- Lower half of a floor robot's gearbox. It also carries the body's weight on a swivelling wheel cage.
- Datum: swivel axis at floor level, z up, motor toward −x.
- Cage: top at z 26.5 and 54 mm across, with a 1 mm washer of 12 mm diameter on it. Its upright journal tapers from 6.3 to 6.0 mm at z 41.
- Motor: 20.1 mm round with flats 15.1 apart, 25 long, front at x −40.8, axis at z 37.05. The lid meets the case at that height.
- Gear pins: 2 × 20 mm, foot at z 32.5, at x −23.6 and −12.05. The first gear's hub ends at z 36, and its 19.4 mm disc turns at z 41 to 42.3, with teeth below it down to z 39.7. The second gear sits at z 42.9.
- Base: 5.5 mm bosses for 2.6 × 8 mm tapping screws, which hold the case down; tops at z 18.5, at (0, ±33) and (−46, 19).
- Loads: 50 N up through the washer; 5 N at the gears.
- 60,000 a year.

I mould the case in ABS with 1.5 mm walls, parted under its floor. Ribs in its 80 × 24 mm tub cradle the motor.

The cage's journal runs in a boss 13 mm long with 0.2 mm of play. Its lower end is a 12 mm thrust face at z 27.5, on the washer.

Both gear pins stand in 2.1 mm holes. The second pin's boss can't go up round: the first gear's disc reaches x −13.9, and a full boss would reach −14.35. So only half a boss rises past the disc to carry the second gear.

Three arms, each with two ribs, end in legs on the base's bosses. With 50 N on the washer the two side arms carry about 25 N each. At the case wall that is 25 × 21 = 525 N mm, or about 34 MPa in the ribs, near ABS's 40. The 1.5 mm floor inside is too weak alone: at the rim of the thrust face it takes 25 × 27 = 675 N mm, and even if 24 mm of floor shares that (9 mm³), it sees 75 MPa. So the side arms' ribs run on through the tub to the journal's boss, 7 mm high in there. With the floor they make about 36 mm³, and 25 × 31 = 775 N mm at the boss gives 22 MPa. That leaves the 34 MPa at the case wall as the highest, so I test there first, and then at the boss.

CAD program (CadQuery, mm):

```python
"""Gearbox case."""

from math import radians, tan
import cadquery as cq

WALL = 1.5
RIB = 1.0
FINE_DRAFT = 0.6  # ribs, bosses and bores
PLAY = 0.2  # between mouldings that lie in each other
LEAD_IN = 0.3
PILOT_D, CLEAR_D, BOSS_D, HEAD_ROOM_D = 2.05, 3.0, 5.5, 6.0
SPIGOT_H = 1.2
MODULE = 0.5
FACE_MODULE = 0.6
SHIFT, PINION_ADDENDUM = 0.3, 0.9  # pinions are shifted out and wheels in, in modules
CENTRE_PLAY = 0.05
PINION_TEETH = 10
CROWN_PINION_TEETH, SPUR_TEETH = 10, 36
SPUR_PINION_TEETH, SHAFT_GEAR_TEETH = 12, 36
PINION_FLOOR = 1
CROWN_FACE = (8.2, 9.6)
CROWN_CLEARANCE = 0.25
CROWN_PLAY = 0.2  # under the crown gear's hub; its teeth push it up against the lid, so this play only deepens the mesh
GEAR_GAP = 0.6
DISC_T = 1.3
HUB_D = 4.4
RUN_D = 2.15
SEAT_D = 2.1
MOTOR_D, MOTOR_FLATS, MOTOR_L, MOTOR_CAP = 20.1, 15.1, 25, 5
MOTOR_BOSS_D = 6.1
MOTOR_SHAFT_L = 9
MOTOR_TAG_Y = 6.6
CAGE_ROOF_Z = 25
CAGE_TOP_Z = CAGE_ROOF_Z + WALL
JOURNAL_D = 6
JOURNAL_TOP_Z = 41
WASHER_D = 12
WASHER_T = 1
CASE_Z = 28
CASE_FLOOR_Z = CASE_Z + WALL
MOTOR_Z = CASE_FLOOR_Z + MOTOR_FLATS / 2  # case and lid part here
SPUR_X = -(MODULE * (SPUR_PINION_TEETH + SHAFT_GEAR_TEETH) / 2 + CENTRE_PLAY)
CROWN_X = SPUR_X - (MODULE * (CROWN_PINION_TEETH + SPUR_TEETH) / 2 + CENTRE_PLAY)
MOTOR_PINION_X = CROWN_X - CROWN_FACE[0] + 1  # its closed end
MOTOR_X = MOTOR_PINION_X - PINION_FLOOR - MOTOR_SHAFT_L  # the can's front
CASE_W, CASE_NOSE_X, CASE_R = 24, 12, 2.5  # the inside corners clear the motor's end cap
CASE_TAIL_X = MOTOR_X - MOTOR_L - 3 * PLAY - WALL
CRADLES_X = [MOTOR_X - 4, MOTOR_X - 16]
PIN_Z = 32.5
LID_SCREWS = [(-15, -15.3), (-15, 15.3), (-54, -15.3)]
LEGS, LEG_Z, LEG_ARM_W = [(0, -33), (0, 33), (-46, 19)], 18.5, 9
RIB_H = 4
TUB_RIB_H = 7  # inside the tub, where the arms' ribs bear the most; ends below the lid


def slope(angle):
    return tan(radians(angle))


def oblong(length, width, r=0):
    sketch = cq.Sketch().rect(length, width)
    return sketch.vertices().fillet(r).reset() if r else sketch


def prism(sketch, root, tip, draft):
    """The sketch at height root, narrowing by the draft toward height tip."""
    plane = cq.Plane(origin=(0, 0, root), xDir=(1, 0, 0), normal=(0, 0, 1 if tip > root else -1))
    return cq.Workplane(plane).placeSketch(sketch).extrude(abs(tip - root), taper=draft)


def turned(points):
    """A profile of (radius, height) points, revolved about z."""
    return cq.Workplane("XZ").polyline(points).close().revolve(360, (0, 0), (0, 1))


def peg(d, tip, root, draft=FINE_DRAFT):
    """A boss or a cored hole: d across at height tip, widening toward height root."""
    return turned([(0, tip), (d / 2, tip), (d / 2 + abs(root - tip) * slope(draft), root), (0, root)])


def bore(d, mouth, end, lead=LEAD_IN):
    """A straight pin hole with a lead-in at its mouth."""
    return turned([(0, mouth), (d / 2 + lead, mouth), (d / 2, mouth + (lead if end > mouth else -lead)), (d / 2, end), (0, end)])


def pilot(mouth, end):
    """The drafted pilot hole of a tapping screw, PILOT_D across at half its depth."""
    flare, lead = abs(end - mouth) / 2 * slope(FINE_DRAFT), LEAD_IN if end > mouth else -LEAD_IN
    r = PILOT_D / 2
    return turned([(0, mouth), (r + flare + LEAD_IN, mouth), (r + flare, mouth + lead), (r - flare, end), (0, end)])


def tip_r(teeth, shift, module):
    return module * (teeth / 2 + shift + (PINION_ADDENDUM if shift > 0 else 1))


CROWN_ROOT = tip_r(PINION_TEETH, SHIFT, FACE_MODULE) + CROWN_CLEARANCE  # from a pinion's axis to the root plane of its crown gear
CROWN_Z = MOTOR_Z + CROWN_ROOT  # underside of the crown's disc
CROWN_HUB_L = 5  # long, so that the crown can't tilt out of mesh
SPUR_Z = CROWN_Z + DISC_T + GEAR_GAP


def case_shape(t, root, tip, draft):
    """The gearbox's outline at height root, moved in by t and narrowing toward height tip."""
    shape = oblong(CASE_NOSE_X - CASE_TAIL_X - 2 * t, CASE_W - 2 * t, CASE_R - t)
    return prism(shape, root, tip, draft).translate(((CASE_NOSE_X + CASE_TAIL_X) / 2, 0, 0))


def motor_section(grow):
    return cq.Sketch().circle(MOTOR_D / 2 + grow).rect(2 * MOTOR_D, MOTOR_FLATS + 2 * grow, mode="i")


def motor_cradle(root):
    """The bulkhead and two cradle ribs of one half."""
    rib = prism(oblong(WALL, CASE_W - WALL), root, MOTOR_Z, FINE_DRAFT)
    cradle = rib.translate((MOTOR_X + PLAY / 2 + WALL / 2, 0, 0))
    for x in CRADLES_X:
        cradle = cradle.union(rib.translate((x, 0, 0)))
    return cradle


def tail_window():
    """The opening in the tail wall for the motor's rear bearing and terminals."""
    return (
        cq.Workplane("YZ", origin=(CASE_TAIL_X + WALL / 2, 0, MOTOR_Z))
        .slot2D(2 * MOTOR_TAG_Y + 4, MOTOR_BOSS_D + 2 * PLAY)
        .extrude(WALL, both=True)
    )


def motor_seat():
    """Room for the can, its front boss, its rear bearing and its terminals."""
    can = (
        cq.Workplane("YZ", origin=(MOTOR_X, 0, MOTOR_Z + PLAY / 4))
        .placeSketch(motor_section(PLAY / 4))
        .extrude(-(MOTOR_L - MOTOR_CAP))
    )
    boss = (
        cq.Workplane("YZ", origin=(MOTOR_X, 0, MOTOR_Z))
        .circle((MOTOR_BOSS_D + PLAY / 2) / 2)
        .extrude(2 * WALL)
    )
    return can.union(boss).union(tail_window())


leg_d = HEAD_ROOM_D + 2 * WALL
ribs_x = [side * (LEG_ARM_W - RIB - PLAY) / 2 for side in (-1, 1)]

case = case_shape(-(MOTOR_Z - CASE_Z) * slope(FINE_DRAFT), CASE_Z, MOTOR_Z, FINE_DRAFT)
for x, y in LEGS:  # arms, each with two ribs
    case = case.union(prism(oblong(LEG_ARM_W, abs(y)), CASE_Z, CASE_FLOOR_Z, 0).translate((x, y / 2, 0)))
    rib = prism(oblong(RIB + PLAY, abs(y)), CASE_FLOOR_Z, CASE_FLOOR_Z + RIB_H, FINE_DRAFT)
    for rib_x in ribs_x:
        case = case.union(rib.translate((x + rib_x, y / 2, 0)))
for x, y in LEGS:
    case = (
        case.union(peg(leg_d, LEG_Z - SPIGOT_H, CASE_Z).translate((x, y, 0)))
        .union(peg(leg_d + 2 * PLAY, CASE_FLOOR_Z + RIB_H, CASE_Z).translate((x, y, 0)))
        .cut(peg(HEAD_ROOM_D, LEG_Z + WALL, CASE_FLOOR_Z + RIB_H).translate((x, y, 0)))
        .cut(peg(CLEAR_D, LEG_Z, LEG_Z + WALL).translate((x, y, 0)))
        .cut(peg(BOSS_D + PLAY, LEG_Z, LEG_Z - SPIGOT_H, 15).translate((x, y, 0)))
    )
for x, y in LID_SCREWS:
    case = case.union(peg(BOSS_D, MOTOR_Z, CASE_Z).translate((x, y, 0)))
    case = case.union(prism(oblong(WALL, abs(y)), CASE_Z, MOTOR_Z, FINE_DRAFT).translate((x, y / 2, 0)))
case = case.cut(case_shape(WALL, MOTOR_Z, CASE_FLOOR_Z, FINE_DRAFT))
case = case.union(motor_cradle(CASE_FLOOR_Z))
for rib_x in ribs_x:  # the side arms' ribs run on to the journal's boss
    rib = prism(oblong(RIB + PLAY, CASE_W - WALL), CASE_FLOOR_Z, CASE_FLOOR_Z + TUB_RIB_H, FINE_DRAFT)
    case = case.union(rib.translate((rib_x, 0, 0)))
case = case.cut(motor_seat())
for x, y in LID_SCREWS:
    case = case.cut(pilot(MOTOR_Z, CASE_Z).translate((x, y, 0)))

thrust_z = CAGE_TOP_Z + WASHER_T
case = (
    case.union(peg(WASHER_D, thrust_z, CASE_Z))  # bearing of the cage
    .union(peg(JOURNAL_D + 2 * WALL, JOURNAL_TOP_Z - 2 * PLAY, CASE_FLOOR_Z))
    .cut(peg(JOURNAL_D + PLAY, JOURNAL_TOP_Z, thrust_z))
    .cut(bore(JOURNAL_D + PLAY, thrust_z, CASE_FLOOR_Z, 2 * LEAD_IN))
)

crown_seat, spur_seat = CROWN_Z - CROWN_HUB_L - CROWN_PLAY, MOTOR_Z + 1.5
for x, seat in ((CROWN_X, crown_seat), (SPUR_X, spur_seat)):
    case = case.union(peg(HUB_D + PLAY, seat, CASE_FLOOR_Z).translate((x, 0, 0)))

# half a boss rises past the crown's rim to carry the spur gear
hub_r, run_r = (HUB_D + PLAY) / 2, RUN_D / 2
half = (
    cq.Workplane("XY", origin=(SPUR_X, 0, spur_seat))
    .moveTo(0, -hub_r)
    .threePointArc((hub_r, 0), (0, hub_r))
    .lineTo(0, run_r)
    .threePointArc((run_r, 0), (0, -run_r))
    .close()
    .extrude(SPUR_Z - spur_seat, taper=FINE_DRAFT)
)
case = case.union(half)

for x, seat in ((CROWN_X, crown_seat), (SPUR_X, spur_seat)):
    case = case.cut(bore(SEAT_D, seat, PIN_Z, 0.1).translate((x, 0, 0)))  # the lid keeps the pins in
    case = case.cut(peg(SEAT_D, PIN_Z - WALL, CASE_Z).translate((x, 0, 0)))  # cores the boss out from below

result = case
```
